- Guides a gripper's piston rod and holds the rod's seal against 7 bar.
- Datum: floor of its seat in an aluminium body, measured rearward. The seat is 8.5 mm H7 and 3.6 mm long; behind it the cylinder widens to 10 mm.
- Ground stainless rod, 3.96 mm, sliding 3.14 mm at up to 400 mm/s, greased.
- Rod seal: O-ring 3.8 × 1.5 mm, FKM, low drag wanted.
- The piston's front comes to 7.1 mm from the floor, and may overrun by 0.25 mm.
- Air enters the cylinder wall through a 1.2 mm hole centred at 3.8 mm and must reach the piston.
- Bearing and seal go in, and come out for service, through the cylinder.
- One per gripper, 1,500 a year.

A greased steel rod in short, quick strokes suits a plain bush, here turned from phosphor bronze. Nose, seat and bore are cut in one chucking, so they run true to each other.

The seat is 8.53 mm, a 0.03 mm press fit. Pressing closes the 4 mm bore by about 0.01 mm and leaves 0.03 mm on the rod. The length of 6.6 mm keeps 0.5 mm from the piston.

The seal lies in an open gland at the front, 6.65 mm across, which squeezes it (1.5 − 1.345) / 1.5 = 10 %. Air also presses it on the seat's floor, so one ring shuts both the rod and the joint round the bush.

Behind the seat the nose drops to 7 mm, which leaves a 1.5 mm ring of space for the air. Its M7 × 0.5 thread takes a tube that pulls bush and seal out together.

The part in FreeCAD (millimetres):

```python
"""Rod bearing."""

import math
import FreeCAD as App
import Part
from FreeCAD import Vector

BEARING_SEAT_D, BEARING_X = 8.5, 11.3  # H7
BORE_X = 14.9
LEAD_ANGLE = 20
LEAD_SLOPE = math.tan(math.radians(LEAD_ANGLE))
BEARING_D, BEARING_BORE, BEARING_EDGE = BEARING_SEAT_D + 0.03, 4, 0.3  # pressing closes the bore by 0.01
BEARING_SEAT_L, BEARING_L, BEARING_LEAD = BORE_X - BEARING_X, 6.6, 0.5
GLAND_D, GLAND_L, GLAND_LEAD = 6.65, 1.7, 0.4  # 10 % squeeze
NOSE_D = 7
NOSE_RELIEF_D = 6.2
NOSE_RELIEF_W = 1.3

e, thread = BEARING_EDGE, BEARING_SEAT_L + NOSE_RELIEF_W
points = [(BEARING_D / 2 - BEARING_LEAD * LEAD_SLOPE, 0), (BEARING_D / 2, BEARING_LEAD), (BEARING_D / 2, BEARING_SEAT_L),
          (NOSE_RELIEF_D / 2, BEARING_SEAT_L), (NOSE_RELIEF_D / 2, thread), (NOSE_D / 2, thread),
          (NOSE_D / 2, BEARING_L - e), (NOSE_D / 2 - e, BEARING_L),
          (BEARING_BORE / 2 + e, BEARING_L), (BEARING_BORE / 2, BEARING_L - e), (BEARING_BORE / 2, GLAND_L),
          (GLAND_D / 2, GLAND_L), (GLAND_D / 2, GLAND_LEAD), (GLAND_D / 2 + GLAND_LEAD * LEAD_SLOPE, 0)]
profile = Part.Face(Part.makePolygon([Vector(r, 0, z) for r, z in points + points[:1]]))
bearing = profile.revolve(Vector(0, 0, 0), Vector(0, 0, 1), 360)

result = bearing
Part.show(result)
```
